A robot's forearm rolls on a crossed roller bearing, and this flange connects the two. All heights start at the bearing's outer face, which is level with the fixed tube's end. The bearing's inner ring has a 55 mm bore and eight M5 threads on 65 mm; its outer ring begins at 85 mm diameter and stands still. The drive shaft ends 8 mm inside the bore, with eight M5 threads on 44 mm. The forearm's root face lies at 13 mm. It has an 84 mm pilot bore 5 mm deep, six M6 screws on 112 mm and, midway between two of them, a dowel hole 56 mm from the axis. At the roll axis's zero, a mark on the tube stands a quarter turn anticlockwise from the dowel, seen from the forearm, and the flange needs a mark in line with it. Cables pass through the middle from a 32 mm shaft bore. The joint carries 74 N m of torque and about 75 N m of bending. The tube outside is 134 mm across, and 500 flanges are made a year.

Every interface is round and on one axis, so the flange is turned from 6061-T6 bar and drilled afterwards.

A 54.97 mm spigot reaches 8 mm into the bearing and rests on the shaft's end. A 78 mm land, 1 mm high, bears on the inner ring only and keeps the 134 mm rim 1 mm clear of the standing ring and tube. On the other side an 83.97 mm spigot, 4 mm high, centres the forearm.

The rim is 12 mm thick, and the M6 screws fill 10 mm of its thread. Bending of 75 N m puts about 75 / (3 × 0.056) = 450 N on the worst one. Both rings of M5 heads are sunk 7 mm into the spigot's face. A 30 mm bore passes the cables, and a pressed dowel fixes the forearm's angle.

The part in build123d (millimetres):

```python
"""Roll flange. The bearing's outer face lies at z = 245, and z runs toward the forearm."""

import math
from collections import namedtuple
from build123d import *

def sin(a):
    return math.sin(math.radians(a))


def cos(a):
    return math.cos(math.radians(a))


def tan(a):
    return math.tan(math.radians(a))


def polar(r, a):
    return r * cos(a), r * sin(a)


def ring(pcd, count, first=0):
    return [polar(pcd / 2, first + 360 * k / count) for k in range(count)]


def top(z, x=0, y=0):
    return Plane((x, y, z), (1, 0, 0), (0, 0, 1))


def steps(z, *lengths):
    """The (diameter, z) corners of a turned face from z on; each length is (diameter, to z) or, for a taper, (diameter, to z, end diameter)."""
    corners = []
    for d, to, *end in lengths:
        corners += [(d, z), (end[0] if end else d, to)]
        z = to
    return list(dict.fromkeys(corners))


STOCK = 3
LEAD_IN = 0.5
DRILL_POINT = 140
Cut = namedtuple("Cut", "kind plane at d depth open over fit through outline pitch point", defaults=(0, 0, 0, 0, False, False, None, 0, DRILL_POINT))
Round = namedtuple("Round", "outside inside", defaults=(None,))
CENTRE = [(0, 0)]
PITCH = {2.5: 0.45, 3: 0.5, 4: 0.7, 5: 0.8, 6: 1, 8: 1.25, 10: 1.5, 12: 1.75, 14: 2}
CLEAR = {3: 3.4, 4: 4.5, 5: 5.5, 6: 6.6, 8: 9, 10: 11, 14: 15.5}
HEAD_ROOM = {3: 6.2, 4: 8, 5: 9.5, 6: 11, 8: 14.5, 10: 17.5, 14: 23}
SLIP = 0.03


def drilled(plane, at, d, depth, fit=False, over=0):
    return Cut("hole", plane, at, d, depth, over=over, fit=fit, through=True)


def tick(at, along, out, length):
    """One of the two engraved marks that stand in line at an axis's zero."""
    return Cut("tick", Plane(at, along, out), CENTRE, depth=0.8, outline=ring(length, 2))


def sunk(plane, at, d, depth, over=0):
    return Cut("sink", plane, at, d, depth, over=over)


def tapped(plane, at, d, depth, through=False, pitch=0, over=0):
    return Cut("tap", plane, at, d, depth, over=over, through=through, pitch=pitch or PITCH[d])


DOWEL = (6, 12)
Crossed = namedtuple("Crossed", "bore od width race inner_pcd outer_pcd count screw")
ROLL_BEARING = Crossed(55, 120, 15, 85, 65, 105, 8, 5)
TUBE_R = 67
TUBE_END = 245
ROLL_FLANGE_FACE = 258
FOREARM_PILOT = 84
FOREARM_DOWEL = 56
ROLL_HEAD = (223, 237)
ROLL_HEAD_SCREWS = ring(44, 8)
ROLL_FLANGE = Round(steps(ROLL_HEAD[1], (ROLL_BEARING.bore - SLIP, TUBE_END), (78, TUBE_END + 1), (2 * TUBE_R, ROLL_FLANGE_FACE), (FOREARM_PILOT - SLIP, 262)), steps(ROLL_HEAD[1], (30, 262)))
ROLL_FLANGE_CUTS = dict(
    heads=sunk(top(262), ring(ROLL_BEARING.inner_pcd, 8, 22.5), HEAD_ROOM[5], 7),
    screws=drilled(top(255), ring(ROLL_BEARING.inner_pcd, 8, 22.5), CLEAR[5], 10),
    forearm=tapped(top(ROLL_FLANGE_FACE), ring(112, 6, 30), 6, 12, through=True),
    shaft_heads=sunk(top(262), ROLL_HEAD_SCREWS, HEAD_ROOM[5], 7),
    shaft=drilled(top(255), ROLL_HEAD_SCREWS, CLEAR[5], 18),
    dowel=drilled(top(ROLL_FLANGE_FACE, FOREARM_DOWEL), CENTRE, DOWEL[0], 12, fit=True),
    zero=tick((0, TUBE_R, 252), (0, 0, 1), (0, 1, 0), 16))


def tangents(arcs, inset=0):
    """For each arc of an outline: where it begins, its middle, where it ends, its centre and its radius."""
    arcs = [(x, y, r - inset) for x, y, r in arcs]
    ways = [math.atan2(b[1] - a[1], b[0] - a[0]) + math.asin((a[2] - b[2]) / math.dist(a[:2], b[:2])) for a, b in zip(arcs, arcs[1:] + arcs[:1])]
    found = []
    for (x, y, r), come, go in zip(arcs, ways[-1:] + ways, ways):
        turn = (go - come) % math.tau if r > 0 else -((come - go) % math.tau)
        found.append((*[(x + r * math.sin(w), y - r * math.cos(w)) for w in (come, come + turn / 2, go)], (x, y), r))
    return found


def contour(arcs, plane=Plane.XY, inset=0):
    corners = tangents(arcs, inset)
    with BuildSketch(plane) as sketch:
        with BuildLine():
            for here, following in zip(corners, corners[1:] + corners[:1]):
                ThreePointArc(*here[:3])
                Line(here[2], following[0])
        make_face()
    return sketch.sketch


def polygon(points, plane=Plane.XZ):
    with BuildSketch(plane) as sketch:
        with BuildLine():
            Polyline(*points, close=True)
        make_face()
    return sketch.sketch


def block(x0, x1, y0, y1, z0, z1):
    return Solid.make_box(x1 - x0, y1 - y0, z1 - z0, Plane((x0, y0, z0)))


def half_section(shape):
    """The (radius, z) corners of a turned piece, with a lead-in on each square outer corner."""
    (_, low), (_, high), inside = shape.outside[0], shape.outside[-1], shape.inside or []
    if not inside:
        inside = [(0, low), (0, high)]
    elif inside[0][1] > low:
        inside = [(0, low), (0, inside[0][1]), *inside]
    elif inside[-1][1] < high:
        inside = [*inside, (0, inside[-1][1]), (0, high)]
    corners, points = [Vector(d / 2, z) for d, z in shape.outside + inside[::-1]], []
    for a, b, c in zip(corners[-1:] + corners, corners, corners[1:] + corners[:1]):
        come, go = b - a, c - b
        size = round(min(LEAD_IN, 0.3 * come.length, 0.3 * go.length, max(0, b.X - 2) / 4), 1)
        if size and come.normalized().cross(go.normalized()).Z > 0.99999:
            points += [b - come.normalized() * size, b + go.normalized() * size]
        else:
            points.append(b)
    return [(p.X, p.Y) for p in points]


def drill_depth(cut):
    """The full-diameter depth of the drill ahead of a tap."""
    return cut.depth + (0 if cut.through else 2 * cut.pitch)


def removed(cut):
    """What one machined feature takes away."""
    if cut.kind == "flat":
        w, h = cut.outline
        return [cut.plane.location * block(-w / 2, w / 2, -h / 2, h / 2, 0, cut.over)]
    if cut.kind == "pocket":
        return [Solid.extrude(contour(cut.outline, cut.plane.offset(-cut.depth)).face(), cut.plane.z_dir * (cut.depth + cut.over))]
    if cut.kind == "tick":
        slots = [contour([(*p, r) for p in cut.outline], cut.plane.offset(z)).wire() for r, z in ((0.05, 0.05 - cut.depth), (2 * cut.depth, cut.depth))]
        return [Solid.make_loft(slots, ruled=True)]
    if cut.kind == "edge":
        corners = tangents(cut.outline)
        path = [edge for here, following in zip(corners, corners[1:] + corners[:1]) for edge in (Edge.make_three_point_arc(*here[:3]), Edge.make_line(here[2], following[0]))]
        start, along = path[1] @ 0, path[1] % 0
        wedge = polygon([(-cut.depth, 0), (cut.depth, -2 * cut.depth), (cut.depth, 0)], Plane(start, along.cross(Vector(0, 0, 1)), -along))
        return [cut.plane.location * Solid.sweep(wedge.face(), Wire(path[1:] + path[:1] if cut.through else path[1:-2]))]
    r, low, high = cut.d / 2, -cut.depth, cut.over
    if cut.kind == "backface":
        low, high = low - STOCK - 1, low
    if cut.kind == "spigot":
        points = [(r, low), (cut.open / 2, low), (cut.open / 2, 0), (r - LEAD_IN, 0), (r, -LEAD_IN)]
    elif cut.kind in ("rim", "mouth"):
        out = cut.depth if cut.kind == "rim" else -cut.depth
        points = [(r - out, 0), (r + out, 2 * low), (r + out, 0)]
    elif cut.kind == "groove":
        points = [(cut.open / 2, low), (r, low), (r, 0), (cut.open / 2, 0)]
    elif cut.kind == "seat" and cut.fit and not cut.through:
        points = [(0, low), (r, low), (r, -LEAD_IN), (r + LEAD_IN, 0), (0, 0)]
    elif cut.kind == "tap" and not cut.through:
        core, end = round(cut.d - cut.pitch + 0.01, 1) / 2, -drill_depth(cut)
        points = [(0, end - core / tan(DRILL_POINT / 2)), (core, end), (core, low), (r, low), (r, high), (0, high)]
    elif cut.kind == "hole" and not cut.through:
        points = [(0, low - r / tan(cut.point / 2)), (r, low), (r, high), (0, high)]
    else:
        points = [(0, low), (r, low), (r, high), (0, high)]
    tool = Solid.revolve(polygon(points).face(), 360, Axis.Z)
    return [cut.plane.location * Pos(x, y) * tool for x, y in cut.at]


def machine(*tables):
    """Cuts the listed faces, seats, pockets and holes into the part that is being built."""
    for table in tables:
        for cut in table.values():
            add(removed(cut), mode=Mode.SUBTRACT, clean=False)


with BuildPart() as flange:
    revolve(polygon(half_section(ROLL_FLANGE)), Axis.Z)
    machine(ROLL_FLANGE_CUTS)

result = flange.part
```
